- Closes a splash-proof electronics box on a survey boat, and carries its switch and three indicator lights.
- Datum: centre of the box's top face, x lengthwise.
- Box: 182 x 100 mm outside, corners of 3 mm radius. A 2 mm silicone cord stands 0.45 mm proud of its rim, about 3 mm outside the opening. The opening is 171 x 89 mm with 14 mm corners, and steps in 6.8 mm beside the middle screws.
- Screws: M3 x 10 pan heads, 5.6 x 2.4 mm, at x = -86, 15 and 86, y = ±45, into 9 mm of thread.
- Switch: 19 mm threaded barrel with flange and nut, at x = 9, y = 0.
- Lights: 5 mm, at x = -73, y = -30, 0 and 30, bonded from below.
- Pressed by thumb; rain and spray. 1,500 a year.

With only six screws, up to 101 mm apart, the rim must press the cord evenly between them. So the lid is 7 mm thick along the seal, milled from 6061-T6 plate; only at the six screws does the seal run partly under a recess, where 4 mm is left close to the screw. Inside the seal line a pocket 3.5 mm deep takes out weight. It follows the box's opening, so it never thins the lid over the cord.

The pocket also leaves a 3.5 mm panel for the switch's flange and nut to clamp, in a 19.2 mm hole. The lights sit in 5.1 mm holes in the same panel.

Each screw head lies in a recess 3 mm deep and is 0.6 mm below the surface. The recesses run out through the lid's edge, so rain drains from them. Under each head 4 mm of metal remains, and the M3 x 10 screw reaches 6 mm into the box. The upper edge is rounded to 1 mm for handling.

The model, in build123d:

```python
"""Lid."""

import math
from build123d import *

BUTTON_D = 19
BOX_L = 182
BOX_W = 100
BOX_R = 3
LID_T = 7
LID_EDGE = 1
BOX_WALL = 5.5
BOX_CORNER = 14
LID_POCKET = 3.5
LID_SCREW_X, LID_SCREW_Y, LID_NOTCH, NOTCH_DEPTH = (-86, 15, 86), 45, 4.5, 3
LID_BUTTON_X = 9
LID_LED_X = -73
LID_LED_Y = (-30, 0, 30)
LID_LED_HOLE = 5.1
SIDES = (-1, 1)


def whole(half):
    return half + [(x, -y, r) for x, y, r in half[::-1] if y]


def oblong(x0, x1, y0, y1, r):
    return [(x1, y0, r), (x1, y1, r), (x0, y1, r), (x0, y0, r)]


def headings(corners):
    """Each corner with its radius and the directions in and out of it."""
    points = [Vector(x, y) for x, y, _ in corners]
    return [(p, c[2], (p - a).normalized(), (b - p).normalized()) for a, p, b, c in zip(points[-1:] + points, points, points[1:] + points[:1], corners)]


def arcs(corners):
    """Start, middle and end of the arc at each corner, and its radius, which is negative for a turn to the right."""
    found = []
    for p, r, a, b in headings(corners):
        half = math.acos(a.dot(b)) / 2
        found.append((p - a * r * math.tan(half), p + (b - a).normalized() * r * (1 / math.cos(half) - 1), p + b * r * math.tan(half), math.copysign(r, a.cross(b).Z)))
    return found


def outline(corners, z=0):
    bends, edges = arcs(corners), []
    for (start, middle, end, _), following in zip(bends, bends[1:] + bends[:1]):
        edges += [Edge.make_three_point_arc(start, middle, end), Edge.make_line(end, following[0])]
    return Wire(edges).translate((0, 0, z))


def rod(start, end, d):
    way = Vector(end) - Vector(start)
    return Solid.make_cylinder(d / 2, way.length, Plane(start, z_dir=way))


BOX_EDGE = oblong(-BOX_L / 2, BOX_L / 2, -BOX_W / 2, BOX_W / 2, BOX_R)
BOX_HALF = [(BOX_L / 2 - BOX_WALL, BOX_W / 2 - BOX_WALL, BOX_CORNER), *((LID_SCREW_X[1] + dx, BOX_W / 2 - BOX_WALL - dy, 10) for dx, dy in ((16, 0), (0, 8), (-16, 0))),
            (BOX_WALL - BOX_L / 2, BOX_W / 2 - BOX_WALL, BOX_CORNER)]
BOX_POCKET = whole(BOX_HALF)  # it passes inside the lid's screws
LID_SCREWS = [(x, side * LID_SCREW_Y) for x in LID_SCREW_X for side in SIDES]


def lid_notch(x, y):
    """The recess for a screw's head, open to the lid's edge."""
    xs, ys = (sorted((v - math.copysign(LID_NOTCH, v), v + math.copysign(reach, v))) for v, reach in ((x, LID_NOTCH if x == LID_SCREW_X[1] else 12), (y, 12)))
    return oblong(*xs, *ys, 2.5)


LID_HOLES = [(LID_BUTTON_X, 0, BUTTON_D + 0.2), *((LID_LED_X, y, LID_LED_HOLE) for y in LID_LED_Y), *((x, y, 3.4) for x, y in LID_SCREWS)]

with BuildPart() as lid:
    extrude(Face(outline(BOX_EDGE)), LID_T, dir=(0, 0, 1))
    fillet(lid.faces().sort_by(Axis.Z)[-1].edges(), LID_EDGE)
    extrude(Face(outline(BOX_POCKET)), LID_POCKET, dir=(0, 0, 1), mode=Mode.SUBTRACT)
    extrude([Face(outline(lid_notch(x, y), LID_T)) for x, y in LID_SCREWS], NOTCH_DEPTH, dir=(0, 0, -1), mode=Mode.SUBTRACT)
    add([rod((x, y, 0), (x, y, LID_T), d) for x, y, d in LID_HOLES], mode=Mode.SUBTRACT)

result = lid.part
```
